A bead processor dips 96 magnet rods into the sleeves of a plastic comb. The arm carries the rod head from its lift. One per machine, 150 machines a year.

Datum: middle of the head x = y = 0, its top face z = 0.

- Head: 74 x 110 in x and y, 0.56 kg, hangs below; M4 threads at x = -10, y = ±35.
- Lift slider below: top face x = -97 to -75, y = 6 to 34, at z = 0. M4 threads at x = -91 and -81, y = 20. Two 3 mm dowels stand 4 proud at x = -86, y = 14.5 and 25.5.
- Screw nut at x = -90, y = 62: stem 10.2, flange 22 with two holes 8 each side in x, seated on top.
- Another lead screw, 8 thick, at x = -90, y = -62.
- Rods of 3 enter sleeves of 3.8. Push 40 N, 90 at the peak.
- Shell from x = 45 on; column at x = -110.

Head and slider meet the arm at one height and the nut sits on top, so it can be a flat plate. I laser-cut it from 8 mm aluminium and mill the dowel features in one set-up.

From the slider's edge to the head's middle is 75 mm, where the plate is 70 wide. The peak of 90 N gives 6750 N mm over a section modulus of 747 mm³, or 9 MPa. At 40 N the head gives by about 0.03 mm, so the rods stay square to the sleeves.

One dowel sits in a round 3.03 hole and sets the place. The other sits in a slot along their line and sets only the angle, so their spacing may be off by 0.5. Two M4 screws clamp the joint.

The tail reaches out to the screw nut, with a 10.5 hole and two M3 threads. The other side is cut back and ends at y = -50, clear of the second screw. The head's screws are countersunk into the top.

The model, in build123d:

```python
"""Magnet arm. The brief's datum, the middle of the head's top face, lies here at x = -100, y = 0, z = 453."""

import math
from typing import NamedTuple
from build123d import *

RIGHT = (1, 0, 0)
BACK = (0, 1, 0)
UP = (0, 0, 1)
DOWN = (0, 0, -1)
BOTH = (-1, 1)
CUT = Mode.SUBTRACT
HOME = Location()


def grid(first, second):
    return [(a, b) for a in first for b in second]


def row(count, pitch, middle=0):
    return [middle + (k - (count - 1) / 2) * pitch for k in range(count)]


def about(middle, *offsets):
    return [middle + side * offset for offset in offsets for side in BOTH]


PITCH = {2: 0.4, 2.5: 0.45, 3: 0.5, 4: 0.7, 5: 0.8, 6: 1, 8: 1.25, 12: 1.75, 16: 2}
CLEAR = {2: 2.4, 2.5: 2.9, 3: 3.4, 4: 4.5, 5: 5.5, 6: 6.6, 8: 9}
COUNTERBORE = {2: 4.4, 3: 6.5, 4: 8.2}
SLIP = 0.03
DOWEL_FLOAT = 0.5  # each way, of the second of two dowels in its slot
BUTTON = "ISO7380"
SUNK = "ISO10642"


class Rail(NamedTuple):
    """A profile rail and its carriage, by the catalogue."""
    width: float
    height: float
    pitch: float
    m: float
    sink: float
    top: float
    gap: float
    wide: float
    long: float
    along: float
    across: float
    deep: float

    def holes(self, length):
        return row(int((length - 12) // self.pitch) + 1, self.pitch)

    def bolts(self):
        return grid(about(0, self.along / 2), about(0, self.across / 2))


MINI_12 = Rail(12, 8, 25, 3, 4.5, 13, 3, 27, 34.7, 15, 20, 3.5)
NEST_R = 100
COLUMN_X = -210
LIFT_RAIL_Y = 20
LIFT_SCREW = (-190, 62)
SLIDER_X = COLUMN_X + MINI_12.top
HEAD_LIFT = 120
COMB_POSE = 60
COMB_Z = 311 + COMB_POSE
COMB_T = 6
MAGNET_Z = 333 + HEAD_LIFT
MAGNET_T = 8
SLIDER_PINS = [(11, y) for y in about(0, 5.5)]
COMB_DOWELS, MAGNET_DOWELS = [[(SLIDER_X + x, side * LIFT_RAIL_Y + y, z) for x, y in SLIDER_PINS] for side, z in zip(BOTH, (COMB_Z, MAGNET_Z))]
SLIDER_SLOT_H = 4.5
HEATER_SCREW = (-NEST_R, -66)
HEATER_Z = 210


class Screws(NamedTuple):
    """A set of like screws. heads: where each bears; way: from head to tip; grip: what it passes before it bites; sunk: its counterbore."""
    kind: str
    m: float
    length: float
    grip: float
    way: tuple
    heads: list
    sunk: float = 0

    def nuts(self, frame=HOME, behind=0):
        return [frame * facing(Vector(head) + Vector(self.way) * (self.grip + behind), self.way) for head in self.heads]

    def places(self, *frames):
        return [frame * facing(head, -Vector(self.way)) for frame in frames or [HOME] for head in self.heads]


def facing(point, way):
    """A place at the point, with its z along the way."""
    way = Vector(way)
    return Location(Plane(point, x_dir=BACK if abs(way.X) > 0.9 else RIGHT, z_dir=way))


def outline(*corners):
    """A closed sketch through corners (a, b) or (a, b, radius)."""
    points, turns = [Vector(c[0], c[1]) for c in corners], []
    for k, (corner, point) in enumerate(zip(corners, points)):
        back, on = (points[k - 1] - point).normalized(), (points[(k + 1) % len(points)] - point).normalized()
        if len(corner) > 2 and corner[2] > 0:
            half = math.acos(back.dot(on)) / 2
            leg, rise = corner[2] / math.tan(half), corner[2] / math.sin(half) - corner[2]
            turns.append((point + back * leg, point + (back + on).normalized() * rise, point + on * leg))
        else:
            turns.append((point,))
    edges = []
    for turn, following in zip(turns, turns[1:] + turns[:1]):
        if len(turn) == 3:
            edges.append(Edge.make_three_point_arc(*turn))
        if (following[0] - turn[-1]).length > 1e-6:
            edges.append(Edge.make_line(turn[-1], following[0]))
    return Face(Wire(edges))


def slab(axis, start, end, corners, mode=Mode.ADD):
    """Extrudes an outline along an axis. Its corners are (y, z) for "x", (x, z) for "y" and (x, y) for "z"."""
    plane, way = {"x": (Plane.YZ.offset(start), RIGHT), "y": (Plane.XZ.offset(-start), BACK), "z": (Plane.XY.offset(start), UP)}[axis]
    extrude(plane * outline(*corners), amount=abs(end - start), dir=Vector(way) * math.copysign(1, end - start), mode=mode)


def rods(points, way, d, length, mode=Mode.ADD):
    with Locations(*[facing(point, way) for point in points]):
        Cylinder(d / 2, length, align=(Align.CENTER, Align.CENTER, Align.MIN), mode=mode)


def drill(points, way, d, depth):
    rods(points, way, d, depth, CUT)


def tap(points, way, m, depth, pitch=None):
    """Tapped holes, each with its core drilled two pitches deeper."""
    pitch = pitch or PITCH[m]
    drill(points, way, m, depth)
    drill(points, way, round(m - pitch + 0.01, 1), depth + 2 * pitch)


def hole_and_slot(pins, way, d, through, deep=None):
    """Sits on two dowels: a round hole locates on the first, and a slot along their line, blind if a depth is given, lets the second set only the angle."""
    first, second = map(Vector, pins)
    drill([first], way, d, through)
    with BuildSketch(mode=Mode.PRIVATE) as slot:
        SlotOverall(d + 2 * DOWEL_FLOAT, d)
    extrude(Plane(second, x_dir=second - first, z_dir=way) * slot.face(), amount=deep or through, dir=way, mode=CUT)


def clearance(*sets):
    """The holes that screws pass, with their countersinks and counterbores."""
    for s in sets:
        drill(s.heads, s.way, CLEAR[s.m], s.grip)
        if s.kind == SUNK:
            with Locations(*[facing(head, s.way) for head in s.heads]):
                Cone(1.12 * s.m, CLEAR[s.m] / 2, 1.12 * s.m - CLEAR[s.m] / 2, align=(Align.CENTER, Align.CENTER, Align.MIN), mode=CUT)
        if s.sunk:
            drill(s.heads, -Vector(s.way), COUNTERBORE[s.m], s.sunk)


def threaded(*sets, through=0):
    """The threads that screws bite in: blind, or through a wall of that thickness."""
    for s in sets:
        mouths = [Vector(head) + Vector(s.way) * s.grip for head in s.heads]
        if through:
            drill(mouths, s.way, s.m, through)
        else:
            tap(mouths, s.way, s.m, s.length - s.grip + math.ceil(3 * PITCH[s.m]) / 2)


LIFT_MOTORS = [(LIFT_SCREW[0], -LIFT_SCREW[1]), LIFT_SCREW, HEATER_SCREW]
MAGNET_SCREWS = Screws(BUTTON, 4, 16, MAGNET_T, DOWN, [(SLIDER_X + x, LIFT_RAIL_Y, MAGNET_Z + MAGNET_T) for x in (6, 16)])
HEAD_SCREWS = Screws(SUNK, 4, 16, MAGNET_T, DOWN, [(-NEST_R - 10, y, MAGNET_Z + MAGNET_T) for y in about(0, 35)])
NUT_SEATS = [(*LIFT_MOTORS[0], COMB_Z + COMB_T), (*LIFT_MOTORS[1], MAGNET_Z + MAGNET_T), (*HEATER_SCREW, HEATER_Z + 6)]
NUT_SCREWS = [Screws(BUTTON, 3, 8, 3.5, DOWN, [(a, y, z + 3.5) for a in about(x, 8)]) for x, y, z in NUT_SEATS]


def tail(side):
    """The corners of a lift frame that reach back to its slider and its nut."""
    x, y = LIFT_SCREW
    return [(-150, side * (y + 14), 4), (x - 14, side * (y + 14), 8), (x - 14, side * (y - 14), 4), (SLIDER_X, side * (y - 22), 4), (SLIDER_X, side * 6, 2), (-150, side * 6, 4)]


with BuildPart() as part:
    slab("z", MAGNET_Z, MAGNET_Z + MAGNET_T, [(-NEST_R + 10, 50, 10), *tail(1), (-135, -50, 10), (-NEST_R + 10, -50, 10)])
    drill([NUT_SEATS[1]], DOWN, 10.5, MAGNET_T)
    hole_and_slot(MAGNET_DOWELS, UP, 3 + SLIP, MAGNET_T, SLIDER_SLOT_H)
    clearance(MAGNET_SCREWS, HEAD_SCREWS)
    threaded(NUT_SCREWS[1], through=MAGNET_T)

result = part.part
```
